Design the air-driven piston that locks a levelling head by pushing three shoes outward. It works upright in an aluminium block; heights count from the block's underside.

- Bore: 40 mm, hard-anodised, from 9.7 mm up to a closed end at 17 mm. Below it a taper widens to 41 mm at 8.2 mm.
- Air: 5 bar from a 3.5 mm side port centred at 16 mm, driving the piston down. It must also start from the fully raised position.
- Shoes: three, bronze, 6 mm round, centred at 5 mm height, guided in the block from 20.5 to 46 mm from the axis. When clamped, their bevels lie 13 mm from the axis at that height, 22° from vertical, and widen upward.
- Return spring: from below, outside 14 mm, 11.5 mm long and 55 N when clamped, its foot 10 mm below the underside.
- Release stroke 1 mm. Each shoe must press with at least 300 N.
- Nothing may reach below the underside.
- Clean, dry air; greased shoes; 12 a year.

Air gives 0.5 × 1,257 = 628 N, less 55 N of spring. Shared by three shoes on a greased 22° cone at friction 0.1, that is 573/3/tan(27.7°) = 364 N each. The cone also bears down on each shoe with 191 N, 7.5 mm outside its 25.5 mm guide. The guide's walls then carry 191 × (1 + 2 × 7.5/25.5) = 303 N, and their friction, again 0.1, costs 30 N. Each shoe presses with 334 N, above the 300 N asked.

Everything is round about one axis, so I turn it from stainless 303 and passivate it. The head is 39.92 mm across, 0.08 mm under the bore. Below it the cone matches the bevels and ends flat at 1.5 mm, where the spring bears.

The seal is a 36 × 2 mm O-ring on a 36.6 mm groove floor. The gap to the bore is 1.7 mm, a squeeze of 15%. Clamped, the groove spans 10.5 to 13.2 mm, above the taper. Released, it rises to 14.2 mm, just under the port's lower edge at 14.25 mm.

The top stands at 16 mm when clamped, which leaves the 1 mm release stroke. A 1 mm chamfer on the top edge keeps the port open when the piston touches the closed end.

The part in build123d (millimetres):

```python
"""Brake piston."""

from math import radians, tan
from build123d import *

HERE = Location()


def oblong(us, vs, radius=0):
    return [(us[0], vs[0], radius), (us[1], vs[0], radius), (us[1], vs[1], radius), (us[0], vs[1], radius)]


PISTON_D = 40
PISTON_Z = (9, 16)
CONE_R = 13
CONE_ANGLE = 22
CONE_END = 1.5
SHOE_Z = 5
CUT = Mode.SUBTRACT


def outline(corners):
    """A sketch through corners (u, v); a third number rounds that corner."""
    with BuildSketch(mode=Mode.PRIVATE) as sketch:
        Polygon(*[corner[:2] for corner in corners], align=None)
        for u, v, radius in (corner for corner in corners if len(corner) == 3 and corner[2]):
            fillet(sketch.vertices().sort_by_distance((u, v, 0))[0], radius)
    return sketch.sketch


def turned(corners, mode=Mode.ADD, at=HERE):
    """Revolves corners (r, z) about z."""
    revolve(at * Plane.XZ.location * outline(corners), Axis.Z.located(at), mode=mode)


r, (low, high), lean = (PISTON_D - 0.08) / 2, PISTON_Z, tan(radians(CONE_ANGLE))
with BuildPart() as piston:
    turned([(0, CONE_END), (CONE_R + lean * (CONE_END - SHOE_Z), CONE_END), (CONE_R + lean * (low - SHOE_Z), low), (r, low), (r, high - 1), (r - 1, high), (0, high)])
    turned(oblong((PISTON_D / 2 - 1.7, PISTON_D / 2), (low + 1.5, low + 4.2)), CUT)  # O-ring 36 x 2

result = piston.part
```
